This wall closes the back of a gas cooker's body and lets hot air out from under the top. Heights are from the body's lower edge, widths from its centreline.

- It joins two side walls whose outer faces lie 312.8 mm either side.
- Each side wall offers two horizontal tabs, 40 mm wide and centred at 286 mm. Their outer faces are at 0.6 and 112.4 mm height, and they end 4 mm short of the wall's outer face.
- The cooker's top starts at 113 mm.
- A splash guard of about 0.7 kg is held by M4 screws at 306.5 mm either side, at heights of 10 and 103 mm. It covers the wall outside 288 mm. Its screws run into M4 square weld nuts, 7 mm wide, on this wall's inner face.
- Air outlet: at least 3,500 mm², as high as practical. Nothing thicker than 8 mm may enter.
- No pot load reaches it. Steam and grease do.
- Quantity: 50,000 a year.

With no pot load, 0.6 mm DC01 steel is enough, provided its edges are flanged. The wall is a folded pan, 625.6 × 113 mm, with four 18 mm flanges. The upper and lower flanges fit over the side-wall tabs and lap them by 14 mm for spot welding. The corners are notched, so each flange folds freely.

Hot air leaves through 19 upright slots, 6 × 36 mm at 25 mm pitch. Together they open about 3,950 mm². They end 9 mm below the top edge, where the hottest air collects, and the row stays within 228 mm of the centreline, clear of the splash guard.

Four 4.5 mm holes take the guard's M4 screws. A progressive die pierces, notches and flanges the piece, and a brake folds the short flanges. Powder coating follows after welding and protects the cut edges against steam.

The part in CadQuery (millimetres):

```python
"""Rear wall. A folded pan, y up; its slots let out the hot air from under the top

y = 0 is at mid-height, 56.5 mm above the body's lower edge; z runs from the outer face into the body.
Values named _Z are heights above the floor, where the body's lower edge is at 692.
"""

import cadquery as cq

BODY_Z = 692
SEAM_Z = 805
BODY_H = SEAM_Z - BODY_Z
PANEL_T, WALL_T = 0.6, 0.8
RELIEF = 2.5  # a folded flange ends this far from the corner
REAR_RIM = 18
VENTS, VENT_PITCH, VENT_W, VENT_L, VENT_Z = 19, 25, 6, 36, 778
STAND_X = 312
M4_CLEAR = 4.5
SPLASH_SCREW_X, SPLASH_SCREW_Z = 306.5, (702, 795)
SIDES = (-1, 1)


def rounded_block(width, length, height, radius):
    """Block standing on z = 0, its two bottom edges along y rounded."""
    return (
        cq.Workplane("XY")
        .box(width, length, height, centered=(True, True, False))
        .edges("|Y and <Z")
        .fillet(radius)
    )


def channel(width, height, t, length):
    """Sheet bent at an inside radius of one thickness, running along y."""
    inside = rounded_block(width - 2 * t, length, height, t).translate((0, 0, t))
    return rounded_block(width, length, height, 2 * t).cut(inside)


def tray(length, width, height, t):
    """Sheet with four flanges folded up and notched corners."""
    ends = channel(length, height, t, width - 2 * RELIEF)
    sides = channel(width, height, t, length - 2 * RELIEF).rotate((0, 0, 0), (0, 0, 1), 90)
    return ends.union(sides)


middle = BODY_Z + BODY_H / 2
vents = (
    cq.Workplane("XY")
    .center(0, VENT_Z - middle)
    .rarray(VENT_PITCH, 1, VENTS, 1)
    .slot2D(VENT_L, VENT_W, 90)
    .extrude(PANEL_T)
)
screw_holes = (
    cq.Workplane("XY")
    .pushPoints([(s * SPLASH_SCREW_X, z - middle) for s in SIDES for z in SPLASH_SCREW_Z])
    .circle(M4_CLEAR / 2)
    .extrude(PANEL_T)
)
wall = tray(2 * (STAND_X + WALL_T), BODY_H, REAR_RIM, PANEL_T).cut(vents).cut(screw_holes)

result = wall
```
